The cell stands on four pedestals, each with a levelling spindle. You have the top piece of the pedestal.

Datum is the centre of the pedestal tube's upper end. The tube is 140 × 80 outside with a 5 mm wall, and the piece is welded onto it. Four ribs, 8 thick, stand against the tube's long sides at x ±45 and reach 18 mm beyond them at the top. An M24 spindle rises from the centre and is locked by a nut on top of your piece. The frame's foot plate comes 115 mm above the datum, with two nuts and a washer between.

Worst load, in an overrun, is 20 kN straight down the spindle together with 5 kN across the tube's narrow side, acting 65 mm above the datum. Needed: 80 a year.

The spindle presses on the middle of an open tube, so the crown works as a plate across a 70 mm gap. Take a strip 70 mm wide, less the 24 mm hole: 20 kN × 70/4 = 350 N m, and at 20 mm thickness the stress is 114 MPa. The side push acts 55 mm above the plate's middle and adds half of 275 N m, or 45 MPa. S235 carries the 159 MPa with a factor of 1.4.

The same 20 mm gives the M24 thread nearly seven pitches, so the spindle screws into the plate itself and a single nut locks it.

The outline is 170 × 130 mm with 10 mm corners. It stands 15 mm past the tube at the ends and 25 mm at the sides, which leaves a ledge for the weld all round and covers the ribs' 18 mm. The blank is laser cut; the hole is drilled to 21 mm and tapped. The M24 thread runs right through the 20 mm at the centre of the plate, as a plain plate could not take the spindle. The program draws it at its major diameter, 24 mm.

CAD program (CadQuery, mm):

```python
"""Pedestal crown."""

import cadquery as cq

CROWN = (170, 130, 20)
SPINDLE_D = 24

result = (
    cq.Workplane("XY")
    .box(*CROWN, centered=(True, True, False))
    .edges("|Z")
    .fillet(10)
    .faces(">Z")
    .workplane()
    .hole(SPINDLE_D)  # M24 thread, drawn at its major diameter
)
```
